On a laser screed, a cross tube carries the cylinder that tilts the levelling head. At each end a plate must join that tube to the fork on the lift rod's foot. Two per machine, 300 a year.

Origin: the fork's pin height, on the rod's axis; forward and up are positive.
- The tube is 60 mm square, centred at 116 forward and 50 up, and butts on the plate's inner face.
- Two 12 mm fork plates meet the outer face, 23 to 35 mm ahead of and behind the axis, from -25 to +27 in height.
- Below, the head's flat top lies at -35 and tilts 8 degrees each way about the origin.

Ploughing bends the plate in its own plane with 0.6 kN m. A stalled tilt cylinder, with its relief valve at 50 bar, makes that 1.15 kN m.

Tube and fork sit at different heights, so the plate is a cranked shape, laser cut from 12 mm S355 and welded to both. It reaches 4 mm past the tube, and 4 mm behind the rear fork plate, for the fillet welds.

Its lower edge is level at -25 under the fork, then climbs to +16 at the front. A level edge would be hit: at 150 mm forward the tilting head rises 150 x sin 8° = 21 mm, from -35 to -14.

The weakest place is the neck behind the tube, 43 mm deep. Its section modulus is 12 x 43² / 6 = 3,700 mm³, so ploughing gives 162 N/mm² against a yield of 355.

A stall gives about 310 at the edges. S235 yields at 235: its full plastic moment, 1.3 kN m, would not be reached, but the neck might take a small set. Hence the S355. In it the neck stays elastic up to 355 x 3,700 = 1.31 kN m, 14% above a stall with the relief valve at 50 bar. It welds to the mild steel of tube and fork with the usual wire. The model below has only the plate.

CAD program (build123d, mm):

```python
"""Carrier end, of S355: a stalled tilt cylinder would make S235 yield. x runs to the rear and z up; the brief's origin lies at x = -764, z = 395."""

from build123d import *

MAST_X = -764
FORK_GAP = 46
FORK_T = 12
FORK_Z = (370, 422)
CARRIER = 60
CARRIER_X = -880
CARRIER_Z = 445
ADD = Mode.ADD
PLANES = {"x": Plane.YZ, "y": Plane.XZ, "z": Plane.XY}


def sweep_sketch(draw, axis, start, end, mode):
    """Extrudes what draw() sketches. axis: "x" (sketch in y, z), "y" (in x, z), "z" (in x, y) or a plane."""
    base = PLANES[axis] if isinstance(axis, str) else axis
    way = Vector(0, 1, 0) if isinstance(axis, str) and axis == "y" else base.z_dir
    with BuildSketch(Plane(base.origin + way * start, x_dir=base.x_dir, z_dir=base.z_dir)) as sketch:
        draw(sketch)
    extrude(sketch.sketch, amount=end - start, dir=way, mode=mode)


def pad(axis, corners, start, end, mode=ADD):
    """A prism on an outline; a corner's third number is its radius."""
    def draw(sketch):
        Polygon(*[c[:2] for c in corners], align=None)
        for c in corners:
            if c[2:] and c[2]:
                fillet(sketch.vertices().sort_by_distance((*c[:2], 0))[0], c[2])
    sweep_sketch(draw, axis, start, end, mode)


front, back, half = CARRIER_X - CARRIER / 2 - 4, MAST_X + FORK_GAP / 2 + FORK_T + 4, CARRIER / 2 + 4
with BuildPart() as plate:
    pad("y", [(front, CARRIER_Z - half, 4), (MAST_X - 45, FORK_Z[0]), (back, FORK_Z[0], 4), (back, FORK_Z[1], 4), (MAST_X - 60, FORK_Z[1]), (CARRIER_X + half, CARRIER_Z + half, 4), (front, CARRIER_Z + half, 4)], -FORK_T / 2, FORK_T / 2)

result = plate.part
```
